Dropped screws and chips must not reach the blades of a turbomolecular pump, yet the gas has to pass with little loss. This guard lies in the inlet, in a recess 102 mm across, on a ledge that is open inside 96 mm. A snap ring of 1.5 mm wire sits on top of it, and a seal carrier reaches down to 2.45 mm above the ledge. A fixed post in the middle ends 0.7 mm below the ledge. It works in high vacuum and is lifted out for cleaning. The only load is what falls on it. 300 are needed a year.

Under the wire and the seal carrier there is less than 1 mm of height, so the guard is a flat sheet: 304 stainless, 0.5 mm thick, clean in vacuum and easy to wash. It is 101.6 mm across, which drops into the recess with 0.2 to spare all round, and leaves 0.45 mm between wire and carrier.

Hexagonal openings 2 mm across flats with 0.5 mm webs leave (2/2.5)² = 64% of the meshed area open. Hexagons keep the webs even, so little area is wasted. The webs are as wide as the sheet is thick, which etching handles well; the same pass etches the disc's outline. Finer mesh would stop smaller chips but cost pumping speed. A solid rim at least 2.6 mm wide rests on the ledge and takes the snap ring.

CAD program (CadQuery, mm):

```python
"""Screen."""

from math import cos, radians, sin
import cadquery as cq

ISO_RECESS = 102
SCREEN_SEAT = ISO_RECESS
SCREEN_T, MESH_AF, MESH_WEB, SCREEN_RIM = 0.5, 2, 0.5, 3
SCREEN_D = SCREEN_SEAT - 0.4


def circle(pcd, n=4, start=45):
    return [(pcd / 2 * cos(radians(start + 360 * i / n)), pcd / 2 * sin(radians(start + 360 * i / n))) for i in range(n)]


def mesh_holes():
    """Middles of the screen's hexagonal openings, row by row."""
    pitch, reach = MESH_AF + MESH_WEB, (SCREEN_SEAT - MESH_AF) / 2 - SCREEN_RIM
    n = int(reach / pitch / sin(radians(60))) + 1
    grid = [((i + j % 2 / 2) * pitch, j * pitch * sin(radians(60))) for j in range(-n, n + 1) for i in range(-n, n + 1)]
    return [(x, y) for x, y in grid if x * x + y * y < reach * reach]


corners = circle(MESH_AF / cos(radians(30)), 6, 30)
openings = [cq.Wire.makePolygon([cq.Vector(x + u, y + v, 0) for u, v in corners], close=True) for x, y in mesh_holes()]
rim = cq.Wire.makeCircle(SCREEN_D / 2, cq.Vector(0, 0, 0), cq.Vector(0, 0, 1))
screen = cq.Solid.extrudeLinear(rim, openings, cq.Vector(0, 0, SCREEN_T))

result = cq.Workplane(obj=screen)
```
